Inside a box pedestal, two upright cross-plates hold up the roof, on which an air cylinder and a lifting lug stand. Design one plate that serves in both places. Measure y from the plate's middle and z from the base.

- The pedestal's walls have inner faces at y -231 and 231, and its roof's underside is at z 1129.
- Base rails lie under it, reaching inward to y -161 and 149. Between them is nothing.
- The cylinder's lug stands on the roof at y 49 and pushes or pulls with 3 kN.
- The lifting lug is centred at y -149. At worst it takes the whole machine, estimated at 1.55 t.
- Hoses and a cable pass through a grommet that needs a 40 mm hole, at y 0 and z 955.
- The machine must stay under 2 t, so spare steel should go.
- Quantity: 240 a year.

The plate fills the pedestal's section, 462 x 1129 mm, so that it can be welded to both walls and the roof. It is flat S235, 6 mm thick, laser-cut in one pass.

A window of 300 x 760 mm takes out the middle, where no rail lies beneath. That saves about 10.6 kg a plate. What remains is two legs 81 mm wide, standing on the rails, joined by a 100 mm strip at the foot.

If the lifting lug hung the whole machine on the nearer leg, 41.5 mm off that leg's middle, pull and bending would reach 15,200/(81 x 6) + 15,200 x 41.5/81² = 127 MPa, well under S235's yield.

The window stops at z 860, which leaves a bridge 269 mm deep under the roof. The cylinder's 3 kN bends it by 3000 x 300/4 = 225 N m, or about 3 MPa. The 40 mm hose hole sits in this bridge, 75 mm above the window.

The window's corners have a 60 mm radius, so that the legs run into the bridge without a sharp notch.

The part in CadQuery (millimetres):

```python
"""Bulkhead, drawn lying flat: x is the brief's y, and y is the brief's z."""

import cadquery as cq

BASE_REAR = 850
WALL_Y = 372  # the pedestal's front, as BASE_REAR is its rear
WALL_T = 8
SHELL_T = 6
PED_H = 1135
PED_W = BASE_REAR - WALL_Y
HOSE_PORT = (860, 955)  # the second is the height of the hoses' hole; the first isn't used here
GROMMET_D = 40


def window(x, y, width, height, radius):
    return (
        cq.Workplane("XY")
        .center(x, y)
        .rect(width, height)
        .extrude(SHELL_T)
        .edges("|Z")
        .fillet(radius)
    )


width, height = PED_W - 2 * WALL_T, PED_H - SHELL_T
plate = (
    cq.Workplane("XY")
    .box(width, height, SHELL_T, centered=(True, False, False))
    .cut(window(0, 480, 300, 760, 60))
    .faces(">Z")
    .workplane(origin=(0, HOSE_PORT[1], 0))
    .hole(GROMMET_D)
)

result = plate
```
